Behind the suction slot of a floor robot, something must hold back crumbs until the air lifts them. We need 200,000 a year.

Datum: the middle of the slot's rear edge; y to the rear, heights from the floor.

1. The slot is 71 mm wide. Gather from 116 mm.
2. The part is trapped between the chassis, 10 mm up, and a screwed-on surround that reaches down to 7.2 mm.
3. The surround has a slit 1.2 mm wide. Its front edge runs at y 0.4 to about x ±40.5, then forward at 45° to about (±58, -17). Between x ±36.5 it has no front wall and is open toward the slot. From the front edge back, its top widens into a seat 3.5 mm wide and 0.8 mm deep. Two of the surround's screws, 2.6 mm thick, pass at (±53, -5.7).
4. Stop crumbs larger than about 1 mm on a hard floor, without dragging on it.
5. Give way to rug edges 5 mm high at 0.3 m/s, forward and in reverse.
6. Dust and damp floors.

Bending over a 5 mm rug edge and springing back calls for an elastomer. TPE does it and runs in an ordinary injection mould.

The blade is 1 mm thick at its root, for the 1.2 mm slit, and 0.55° of draft thins it to about 0.85 mm at the tip. It ends 1 mm above the floor, so it stops larger crumbs and does not rub. Some 6.2 mm of it hangs free below the surround, and that length does the bending. In reverse, the middle has no wall ahead of it and bends from the flange, over some 8 mm.

The middle runs straight behind the slot. The two 45° wings steer crumbs inward from the full 116 mm.

A flange 2.8 mm wide and 0.9 mm thick lies in the 0.8 mm seat. Tightening the surround squeezes it by 0.1 mm, so the lip needs neither glue nor screws of its own.

A flange 3.3 mm wide would fill the seat, but foul the two surround screws behind the wings: its rear edge would lie 1.15 mm from their middles and their radius is 1.3 mm, so the threads would bite 0.15 mm into it. At 2.8 mm, the flange clears them by 0.35 mm.

CAD program (CadQuery, mm):

```python
"""Scraper lip. The origin is on the floor, 10.5 ahead of the slot's rear edge; y points to the rear and z up."""

import math
import cadquery as cq

UNDER = 10
LIP_END, LIP_BEND, LIP_T, LIP_Z = (58, -6.5), (40.5, 11), 1, 1
LIP_DRAFT = 0.55
FLANGE_T = 0.9


def polar(r, angle, at=(0, 0)):
    return at[0] + r * math.cos(math.radians(angle)), at[1] + r * math.sin(math.radians(angle))


def bearing(a, b):
    return math.degrees(math.atan2(b[1] - a[1], b[0] - a[0]))


def slope(run, angle):
    return run * math.tan(math.radians(angle))


def symmetric(half):
    return [*half, *[(-x, y) for x, y in reversed(half)]]


def side(by, past=0):
    """The scraper's line, moved back by one distance and run past its end by another."""
    turn = bearing(LIP_BEND, LIP_END)
    bend = (LIP_BEND[0] + slope(by, -turn / 2), LIP_BEND[1] + by)
    return [bend, polar(by, turn + 90, polar(past, turn, LIP_END))]


lip_top = UNDER - FLANGE_T
lip_height = lip_top - LIP_Z

# the flange, which clears the surround's screws
flange = (
    cq.Workplane("XY", origin=(0, 0, lip_top))
    .polyline(symmetric([*side(0), *reversed(side(LIP_T + 1.8))]))
    .close()
    .extrude(FLANGE_T)
)

# the space ahead of the lip, which widens towards the lip's edge
space = (
    cq.Workplane("XY", origin=(0, 0, LIP_Z))
    .polyline(symmetric(side(slope(lip_height, LIP_DRAFT), past=10)))
    .close()
    .extrude(lip_height, taper=LIP_DRAFT)
)

# the lip, narrowing downwards on every side
blade = (
    cq.Workplane("XY", origin=(0, 0, lip_top))
    .polyline(symmetric([side(-5)[1], *reversed(side(LIP_T))]))
    .close()
    .extrude(-lip_height, taper=LIP_DRAFT)
    .cut(space)
)

result = flange.union(blade)
```
